The owner of a small camera drone tilts its lens with a finger. This part holds the camera and turns. Datum: the tilt axis, lens looking along +X.
- Camera: body 8 x 8 x 4.5 mm, lens barrel 5.4 mm across and 3.2 mm long, with a 6 mm wide flat lead behind. It is glued in from the rear.
- Bearings: 2.7 mm bores in two cheeks, from 8.2 to 10.0 mm either side of the middle. The inner 1.1 mm is opened to 4.1 mm for a 2.5 x 1 O-ring. Cheeks and wall are split at the height of the axis: the head is laid into the lower half with its rings on, and the upper half closes over it.
- Travel: level to 25° down. A wall from X -6.8 to -7.95 has an opening 16.4 mm wide, whose edges, 1.3 mm below and 5.1 mm above the axis, serve as stops.
- Room: 6.7 mm above the axis and 7.3 mm below.
- Quantity: 100,000 a year.

A drum about the tilt axis keeps the same clearance at every angle. With 6.7 mm of room above, I make its radius 6.3 mm. It is 16.1 mm wide, which leaves 0.15 mm to each cheek.

The drum is cut open 2.4 mm behind the axis, so the camera slides in from there until its body meets a seat 3 mm ahead of the axis. A snout 7.6 mm across shields the lens and ends in a 3.8 mm aperture. The same opening lets the mould's core out along the lens, and the parting runs through the trunnions, so ABS injection moulding needs no slide.

The trunnions are 2.5 mm thick, to suit the rings, and 19.8 mm long over both ends, just inside the cheeks. Two lugs, 2.6 mm thick, reach 9.3 mm behind the axis and so pass right through the wall. Level, they rest on its lower edge; at 25° down they meet the upper one. An opening 6.4 mm wide lies over the snout.

CAD program (build123d, mm):

```python
"""Camera head."""

import functools
from math import radians, tan
from build123d import *

WALL = 1.0
DRAFT = 1.0
SHUT_OFF = 3  # draft of the openings in which cavity and core shut on each other
HEAD_R = 6.3
HEAD_HALF = 8.0
CHEEK_Y = 9.1
CHEEK_T = 1.8
TRUNNION_D, LUG_L, LUG_H, HEAD_END = 2.5, 9.3, 2.6, 1.45  # the last is the wall at the drum's ends
SNOUT_D, SNOUT_L, LENS_D = 7.6, 7.3, 5.4
HOLDER = 8
HOLDER_X = 3


def slope(angle):
    return tan(radians(angle))


def turned(*outline):
    """A solid of revolution about Z from (r, z) corners; it is closed along the axis."""
    with BuildPart() as part:
        with BuildSketch(Plane.XZ):
            Polygon((0, outline[0][1]), *outline, (0, outline[-1][1]), align=None)
        revolve(axis=Axis.Z)
    return part.part


def block(x0, x1, y0, y1, z0, z1, draft=0.0, corner=0.0):
    """A box that has these sizes at z0 and narrows toward z1."""
    long, wide, high, way = abs(x1 - x0), abs(y1 - y0), abs(z1 - z0), 1 if z1 > z0 else -1
    less = high * slope(draft)
    with BuildPart() as part:
        with Locations(((x0 + x1) / 2, (y0 + y1) / 2, (z0 + z1) / 2)):
            Wedge(long, high, wide, less, less, long - less, wide - less, rotation=(90 * way, 0, 0))
        if corner:
            fillet([e for e in part.edges() if abs((e % 0).Z) > 0.5], corner)
    return part.part


def bar(x0, x1, y0, y1, z0, z1, draft=0.5):
    """A box that has these sizes at x0 and narrows toward x1."""
    return Plane.YZ * block(y0, y1, z0, z1, x0, x1, draft)


def head_window():
    """The opening over the snout."""
    return bar(HEAD_R + 1, -0.8, -3.2, 3.2, HOLDER / 2, HEAD_R + 2, SHUT_OFF)


@functools.cache
def make_camera_head():
    """A drum about Y that looks along X; it is open behind, where the camera module goes in."""
    back = -2.4
    with BuildPart() as room:
        add(bar(back - 1, HEAD_R, -HEAD_HALF + HEAD_END, HEAD_HALF - HEAD_END, -4.75, 4.75, DRAFT))
        with BuildSketch(Plane.XZ):
            Circle(HEAD_R - WALL)
            Rectangle(HEAD_R, 2 * (HEAD_R - WALL), align=(Align.MAX, Align.CENTER))
        extrude(amount=HEAD_HALF, both=True, mode=Mode.INTERSECT)
        add(bar(HEAD_R, HOLDER_X, -HOLDER / 2 - 0.2, HOLDER / 2 + 0.2, -HEAD_R, HEAD_R, DRAFT), mode=Mode.SUBTRACT)  # the camera's seat
    with BuildPart() as head:
        with BuildSketch() as section:
            Polygon((0, -HEAD_HALF - 0.05), (HEAD_R, -HEAD_HALF + 0.1), (HEAD_R, HEAD_HALF - 0.1), (0, HEAD_HALF + 0.05), align=None)
            fillet(section.vertices().group_by(Axis.X)[-1], 0.6)
        revolve(axis=Axis.Y)
        split(bisect_by=Plane.YZ.offset(back))
        Cylinder(TRUNNION_D / 2, 2 * CHEEK_Y + CHEEK_T - 0.2, rotation=(90, 0, 0))
        add(Plane.YZ * turned((SNOUT_D / 2, 3), (SNOUT_D / 2 - 0.1, SNOUT_L - 0.5), (SNOUT_D / 2 - 0.6, SNOUT_L)))
        for side in (1, -1):  # stop lugs
            add(bar(back + 0.5, -LUG_L, side * (HEAD_HALF - 0.25), side * (HEAD_HALF - HEAD_END), -LUG_H / 2 - 0.05, LUG_H / 2 + 0.05))
        add(room.part, mode=Mode.SUBTRACT)
        bore = LENS_D / 2 + 0.05
        add(Plane.YZ * turned((bore + 0.3, HOLDER_X - 0.1), (bore, HOLDER_X + 0.3), (bore, SNOUT_L - WALL), (1.9, SNOUT_L - WALL), (2.05, SNOUT_L + 0.1)), mode=Mode.SUBTRACT)
        add(head_window(), mode=Mode.SUBTRACT)
    return head.part


result = make_camera_head()
```
